On the side of a robot's link arm, a pin carries the bearing through which a spring unit pulls with up to 47 kN; the direction of the pull swings round the pin as the arm moves. The arm offers a bore of 50 mm, 71 deep, in a flat face; behind it a cored hole of 42 mm runs on for 61 mm and ends blind. The bearing is a sealed spherical roller type, 40 × 80 × 28 mm, pressed on with its near side 20 mm from that face, and a round plate with a central M12 screw keeps it on. 400 are needed a year, for 20,000 hours of service.

The pull acts 34 mm out from the arm, at the middle of the bearing, so the pin is a short cantilever under a load that varies on every cycle. I turn it from 42CrMo4.

The shank is 50.09 mm and 70 long, a press fit that holds without a cross bolt. A collar, 62 mm across and 4 thick, lands on the arm's face and sets the depth. From there a 47 mm neck runs to the bearing, and its step forms the shoulder for the inner ring.

The highest nominal stress is where the neck leaves the collar: 47 kN × 30 mm on a modulus of 10,200 mm³ gives 138 MPa, before the notch at the corner is counted. With only the 0.4 mm that a turning tool leaves, the stress there would rise about 2.9 times, to 400 MPa, and it largely reverses as the pull swings round the pin; quenched and tempered 42CrMo4, as turned, bears some 330 MPa of that without end. So this corner has a radius of 3 mm, which brings the peak down to about 250 MPa, and the bearing's shoulder one of 1 mm, which the inner ring's chamfer clears. The corner under the collar, where the shank begins, needs one too: 47 kN × 34 mm on 12,300 mm³ gives 130 MPa, and with a radius of 0.4 mm about 370 MPa. Its radius of 2 mm brings the peak down to about 260 MPa. For it the mouth of the arm's bore must get a chamfer of 2.5 mm, which I ask of the arm's designer; until it has one, the radius meets the bore's edge and the collar doesn't land on the face.

The bearing's land is 40.01 mm, a light press. An M12 thread, 22 deep, in the end takes the plate's screw, and a puller when the bearing has to come off.

The model, in OpenSCAD, has only the pin:

```openscad
// Crank pin.

$fn = 96;

eps = 0.01;
LEAD_IN = 1;
PRESS = 0.09;
RING_GRIP = 0.02;
M12_PITCH = 1.75;
PIVOT_BEARING = [40, 80, 28];
PIN_D = 50;
CRANK_SHANK = 70;
PIN_COLLAR = [62, 4];
PIN_SHOULDER = 47;
CRANK_STAND = 20;  // from the link arm's face to the bearing
PIN_RADII = [2, 3, 1];  // under the collar, where the arm's bore needs a chamfer of 2.5; at the neck's foot; at the bearing's shoulder

function arc(centre, r, from, to, steps = $fn / 4) =
    [for (i = [0:steps]) let (a = from + (to - from) * i / steps)
        centre + r * [cos(a), sin(a)]];

// A blind thread down from z = 0, with its core drilled two pitches deeper.
module tapped(d, depth, pitch) {
    translate([0, 0, -depth])
        cylinder(d = d, h = depth + eps);
    translate([0, 0, -depth - 2 * pitch])
        cylinder(d = d - pitch, h = depth + 2 * pitch + eps);
}

module pin_section(shank_length, stand) {
    shank = (PIN_D + PRESS) / 2;
    collar = PIN_COLLAR[0] / 2;
    neck = PIN_SHOULDER / 2;
    seat = (PIVOT_BEARING[0] + RING_GRIP / 2) / 2;
    top = stand + PIVOT_BEARING[2];
    r = PIN_RADII;

    polygon(concat(
        [[0, -shank_length], [shank - LEAD_IN, -shank_length], [shank, -shank_length + LEAD_IN]],
        arc([shank + r[0], -r[0]], r[0], 180, 90),
        [[collar, 0], [collar, PIN_COLLAR[1]]],
        arc([neck + r[1], PIN_COLLAR[1] + r[1]], r[1], 270, 180),
        [[neck, stand]],
        arc([seat + r[2], stand + r[2]], r[2], 270, 180),
        [[seat, top - LEAD_IN], [seat - LEAD_IN, top], [0, top]]
    ));
}

// For the screw of the plate that keeps the bearing on, or a puller.
module pin_holes(stand) {
    translate([0, 0, stand + PIVOT_BEARING[2]])
        tapped(12, 22, M12_PITCH);
}

difference() {
    rotate_extrude()
        pin_section(CRANK_SHANK, CRANK_STAND);
    pin_holes(CRANK_STAND);
}
```
